The shoulder servo of a small robot's arm stands upright through an opening in a platform. A bracket on each side holds it; this is the right-hand one. One a year.

Datum: the shoulder's axis at the servo's right face. Sizes in mm.

- Servo: two M2 threads in that face, 21 below the axis and 7.5 either side of it.
- On the axis a 22 mm disc turns, from 0.5 to 4 outboard. The web of the arm's rail swings beyond 4. From 24 along the arm the rail's flange reaches inboard, over the bracket. With the arm swung fully rearward the flange's near corner is 26.4 behind the axis and 0.6 above it, and the flange rises rearward from there at 26 degrees.
- Platform: top face 16.5 below the axis, 2 thick. Its opening ends 21.5 behind the axis and 2.5 outboard.
- M3 nuts in the platform 29.5 and 45.5 behind the axis, 9.5 outboard.
- Stall torque of 2.0 N m, shared by both brackets.

The servo's threads lie below the platform and the nuts sit in it, further back. One sheet has to join them in the 4 mm between servo and rail.

I take 1.5 mm 5052 sheet, laser-cut and bent once. The web lies flat on the servo and leaves 2.5 mm to the rail. Its front part drops through the opening, 1 mm clear of the edges, to two 2.2 mm holes. The outline keeps 12 mm from the axis, so the 11 mm radius disc turns free.

Behind the opening a foot turns outboard onto the platform, 28 mm long and 15 mm wide. Above it the web goes on upward and rises toward the servo, which stiffens the plate where the arm's torque passes from servo to foot. Its upper edge stays 2.6 mm below the rail's flange with the arm swung fully rearward. Half the stall torque over screws 16 mm apart is 1.0 N m / 16 mm = 63 N.

The foot's 3.4 mm holes are drilled after bending, so that the bend's error doesn't move them.

The model, in CadQuery:

```python
"""Right shoulder bracket. X points rearward, Y up and Z inboard; the brief's datum lies at (-157.5, 92.5, 1.5)."""

import cadquery as cq

SHEET = 1.5  # the sheet's thickness
BEND_R = 1.5
CLEAR = {2: 2.2, 2.5: 2.9, 3: 3.4}  # clearance holes
SHOULDER = (-157.5, 92.5)
SERVO_HOLES_X = (21, 27.5)
SERVO_HOLES_Y = (7.5, -7.5)
DISC_D = 22
PLATFORM_Z = 74
PLATFORM_T = 2
PLATFORM_TOP = PLATFORM_Z + PLATFORM_T
BRACKET_FOOT_Y, BRACKET_FOOT_W, BRACKET_SCREW_OUT, BRACKET_SCREW_Y = (-134, -106), 15, 9.5, (-128, -112)
BRACKET_OUTLINE = [(-168, 68.5), (-137, 68.5), (-137, 80), (-134, 80), (-106, 80), (-106, 85), (-143, 93), (-150, 81), (-168, 80)]

# side-view plate from z = 0 to SHEET
disc = cq.Workplane("XY").center(*SHOULDER).circle(DISC_D / 2 + 1).extrude(SHEET)
servo_holes = (
    cq.Workplane("XY")
    .pushPoints([(SHOULDER[0] + y, SHOULDER[1] - SERVO_HOLES_X[0]) for y in SERVO_HOLES_Y])
    .circle(CLEAR[2] / 2)
    .extrude(SHEET)
)
web = cq.Workplane("XY").polyline(BRACKET_OUTLINE).close().extrude(SHEET).cut(disc).cut(servo_holes)

# foot bent toward -Z
top = BRACKET_OUTLINE[3][1]
sole = PLATFORM_TOP
toe = SHEET - BRACKET_FOOT_W
bend_y = sole + SHEET + BEND_R  # the bend's centre
bend_z = -BEND_R
foot = (
    cq.Workplane("YZ", origin=(BRACKET_FOOT_Y[0], 0, 0))
    .moveTo(top, SHEET)
    .lineTo(bend_y, SHEET)
    .tangentArcPoint((sole, bend_z), relative=False)
    .lineTo(sole, toe)
    .lineTo(sole + SHEET, toe)
    .lineTo(sole + SHEET, bend_z)
    .tangentArcPoint((bend_y, 0), relative=False)
    .lineTo(top, 0)
    .close()
    .extrude(BRACKET_FOOT_Y[1] - BRACKET_FOOT_Y[0])
)
foot_holes = (
    cq.Workplane("XZ", origin=(0, sole, 0))
    .pushPoints([(y, SHEET - BRACKET_SCREW_OUT) for y in BRACKET_SCREW_Y])
    .circle(CLEAR[3] / 2)
    .extrude(-SHEET)
)

result = web.union(foot).cut(foot_holes)
```
